An AC magnet whose pole faces meet fully can stay stuck after switch-off. To prevent that, its core is broken in the middle of the yoke, and this part keeps the break open.

- It must hold a non-magnetic gap of 0.1 mm for the life of the magnet.
- The two yoke faces are flat, 21 mm high and 22 mm wide.
- Steel plates, 1 mm thick, are riveted over both sides of the joint. They cover it from 2 to 19 mm above the yoke's underside.
- Walls stand 30 mm apart, with the yoke midway between them.
- The armature strikes the core 300 times an hour. The part must not creep out, and there is no room in the joint for a fastener.
- The flux reaches 1.4 T at 50 Hz, and the iron gets warm.
- One goes into each of 12,000 magnets a year.

Brass foil of 0.1 mm sets the gap directly by its own thickness. Brass is non-magnetic, and unlike a plastic film it does not creep between faces that are hammered and warm. The gap costs the coil 1.4 x 0.0001 / (1.257 x 10⁻⁶) = 111 ampere-turns at the peak.

The outline keeps the foil in place without glue or a hole. Its middle is 21.8 mm wide and stands between the two side plates, 22 mm apart, so it can move only 0.1 mm to either side. At the top and bottom, ears widen it to 24 mm, flush with the plates' outer faces. They reach over the plates' edges with 0.1 mm to spare, so it can move no more than that up or down.

The foil is as high as the yoke, 21 mm, and supports the joint over nearly its whole face. A simple blanking die cuts it in one piece.

CAD program (OpenSCAD, mm):

```openscad
// Core shim.

$fn = 96;

MAGNET_W = 22;
LEG = 21;
CORE_PLATE_T = 1;
RESIDUAL_GAP = 0.1;  // the gap in the yoke keeps the armature from sticking
SHIM_EAR = 2;

// The corners of a symmetric outline from those on the +x side.
function mirrored(half) =
    concat(half, [for (i = [len(half) - 1 : -1 : 0]) if (half[i].x != 0) [-half[i].x, half[i].y]]);

// Brass in the yoke's gap; its ears reach over the edges of the core plates.
// Drawn lying flat: y runs up the yoke from its middle, 10.5 mm above its underside.
module core_shim() {
    side = MAGNET_W / 2 - 0.1;
    ear = MAGNET_W / 2 + CORE_PLATE_T;
    edge = LEG / 2 - SHIM_EAR + 0.1;

    linear_extrude(RESIDUAL_GAP)
        polygon(mirrored([
            [ear, -LEG / 2], [ear, -edge], [side, -edge],
            [side, edge], [ear, edge], [ear, LEG / 2]
        ]));
}

core_shim();
```
